Under the front of a serving robot's tray frame, an obstacle sensor must watch for seats and table edges without seeing the robot's own lower tray. The frame is 5 mm thick and has two M3 threads 24 mm apart; the point midway between them, on its underside, is the datum. The lower tray's front edge lies 76 mm ahead and 177 mm down. The 15 g sensor is 46 mm wide, 11 high and 10 deep, sees 30 degrees to each side of its axis, and is held by two tapping screws of 2.9 mm, 24 mm apart, that reach 6 mm past its back. A strut's flange begins 37 mm to the outer side. 600 holders a year are needed, for indoor use.

The aim comes first. Seen from the sensor's face, the tray's edge lies 71 degrees below level. Pointed 30 degrees down, the field runs from level to 60 degrees, and misses the tray by 11.

The load is only a few grams, so I print a solid block in nylon, 34 mm wide and 11 mm high; 600 a year don't justify a mould for a slanted face. The front is cut at the sensor's angle, which leaves the block about 21 mm deep at the top and 15 at the bottom.

Two 3.4 mm holes run straight up for the M3 screws. Two 2.4 mm pilot holes, 6.8 mm deep, enter the slanted face for the tapping screws. Both pairs share the 24 mm spacing, so I keep the pilots short: they end about 2.8 mm before the upright holes.

The part in OpenSCAD (millimetres):

```openscad
// Infrared holder. Under the tray frame; its front leans, so that the sensor looks down.

$fn = 96;
eps = 0.01;

infrared_pitch = 24;
infrared_holder = [34, 7, 11];
infrared_seat = [-11, -5.7];
infrared_tilt = 30;
infrared_holes = [for (s = [1, -1]) [s * infrared_pitch / 2, 0]];

width = infrared_holder[0];
back = infrared_holder[1];
high = infrared_holder[2];
length = 30;

module infrared_aim() {
    translate([0, infrared_seat[0], infrared_seat[1]])
        rotate([90 + infrared_tilt, 0, 0])
            children();
}

module outline() {
    difference() {
        offset(r = 3) offset(delta = -3)
            translate([-width / 2, back - length])
                square([width, length]);
        for (p = infrared_holes)
            translate(p) circle(r = 1.7);
    }
}

difference() {
    translate([0, 0, -high])
        linear_extrude(height = high)
            outline();

    infrared_aim() {
        // leaning front
        translate([-width / 2 - 1, -length / 2, 0])
            cube([width + 2, length, 20]);

        // screw holes of the sensor
        for (p = infrared_holes)
            translate([p[0], p[1], -6.8])
                cylinder(r = 1.2, h = 6.8 + eps);
    }
}
```
